The foot of a forearm crutch needs designing: the piece that meets the floor. It goes on a 19 mm tube that ends in the flat rim of an open plug, 18.6 mm across with a hole of about 12.5 mm. The underside of that rim is the datum.

A steel washer, 24 mm outside, 13 mm bore and 2.5 mm thick, is to be built in with its top face at the datum, to spread the load. The crutch's heights are reckoned with the sole 11.5 mm below the datum.

The user puts up to 1,110 N on it, often at a slant, on wet floors and salted streets. It must stay on in walking, yet a person must be able to pull it off and fit a new one by hand. Yearly need: 60,000.

Grip on wet floors and a hold without fasteners both point to natural rubber, compression moulded round the washer. The socket is 17.8 mm across, 1.2 mm under the tube, and 37.5 mm deep, so its stretch holds it on. A bead stiffens the mouth, and a lead-in starts the tube.

The washer spreads 1,110 N over 320 mm², about 3.5 MPa, so that the tube's end doesn't cut through. Under it lie 9 mm of rubber, or 6.5 mm over the tread grooves. A short recess below the washer's bore is left by the mould's spigot, which holds the washer in place during moulding.

The foot is 38 mm across and 17 mm high, for a steady stance when the crutch slants. Above it the body tapers from 32.5 to 26.5 mm. Three ring grooves, 2 mm wide and 2.5 mm deep, give edges in every direction and room for water. The sole's edge is rounded to 1.2 mm.

The part in FreeCAD (millimetres):

```python
"""Tip. Its origin is the floor of the socket."""

import math

import FreeCAD as App
import Part
from FreeCAD import Vector

INNER_D = 19
TIP_H, TIP_SOCKET, TIP_FOOT_D, TIP_FOOT_H, TIP_BASE_D, TIP_NECK_D, TIP_BEAD_R = 49, 37.5, 38, 17, 32.5, 26.5, 2
TIP_FIT, TREAD_RINGS, TREAD_W, TREAD_H = 1.2, (5, 10, 15), 2, 2.5
WASHER_D, WASHER_BORE, WASHER_T = 24, 13, 2.5  # ISO 7089 M12
SPIGOT_H = 3.3  # the mould's spigot, which holds the washer by its bore
SOCKET_Z = TIP_H - TIP_SOCKET


def make_tip_washer():
    return Part.makeCylinder(WASHER_D / 2, WASHER_T).cut(Part.makeCylinder(WASHER_BORE / 2, WASHER_T))


def polyline(points):
    return Part.makePolygon([Vector(x, 0, z) for x, z in points]).Edges


def arc(*points):
    return Part.Arc(*[Vector(x, 0, z) for x, z in points]).toShape()


def revolve(edges):
    return Part.Face(Part.Wire(edges)).revolve(Vector(0, 0, 0), Vector(0, 0, 1), 360)


def make_tread(r):
    left, right = r - TREAD_W / 2, r + TREAD_W / 2
    bottom, top = -SOCKET_Z - TREAD_H, -SOCKET_Z + TREAD_H
    spring = top - TREAD_W / 2
    return revolve(
        [arc((left, spring), (r, top), (right, spring))]
        + polyline([(right, spring), (right, bottom), (left, bottom), (left, spring)])
    )


bore, ledge = (INNER_D - TIP_FIT) / 2, TIP_FOOT_H - SOCKET_Z

# the bead runs from the slope above the neck to the rim
bead_x, bead_z = TIP_NECK_D / 2 - 1.5, TIP_SOCKET - TIP_BEAD_R
slope = math.atan2(1.5, 2 * TIP_BEAD_R)
bead_start = (bead_x + TIP_BEAD_R * math.sin(2 * slope), bead_z - TIP_BEAD_R * math.cos(2 * slope))
bead_end = (bead_x, TIP_SOCKET)

outside = polyline([
    (0, -SOCKET_Z), (TIP_FOOT_D / 2, -SOCKET_Z), (TIP_FOOT_D / 2, ledge), (TIP_BASE_D / 2, ledge + 1),
    (TIP_NECK_D / 2, TIP_SOCKET - 2 * TIP_BEAD_R), bead_start,
])
bead = arc(bead_start, (bead_x + TIP_BEAD_R, bead_z), bead_end)
inside = polyline([
    bead_end, (bore + 1, TIP_SOCKET),
    (bore, TIP_SOCKET - 2), (bore, 0), (WASHER_BORE / 2, 0), (WASHER_BORE / 2, -WASHER_T),
    (WASHER_BORE / 2 - 1, -SPIGOT_H), (0, -SPIGOT_H), (0, -SOCKET_Z),
])

tip = revolve(outside + [bead] + inside)
foot_edges = [
    e for e in tip.Edges
    if isinstance(e.Curve, Part.Circle) and abs(e.Curve.Radius - TIP_FOOT_D / 2) < 1e-6
]
tip = tip.makeFillet(1.2, foot_edges)
for r in TREAD_RINGS:
    tip = tip.cut(make_tread(r))
tip = tip.cut(make_tip_washer().translated(Vector(0, 0, -WASHER_T)))

result = tip
Part.show(result)
```
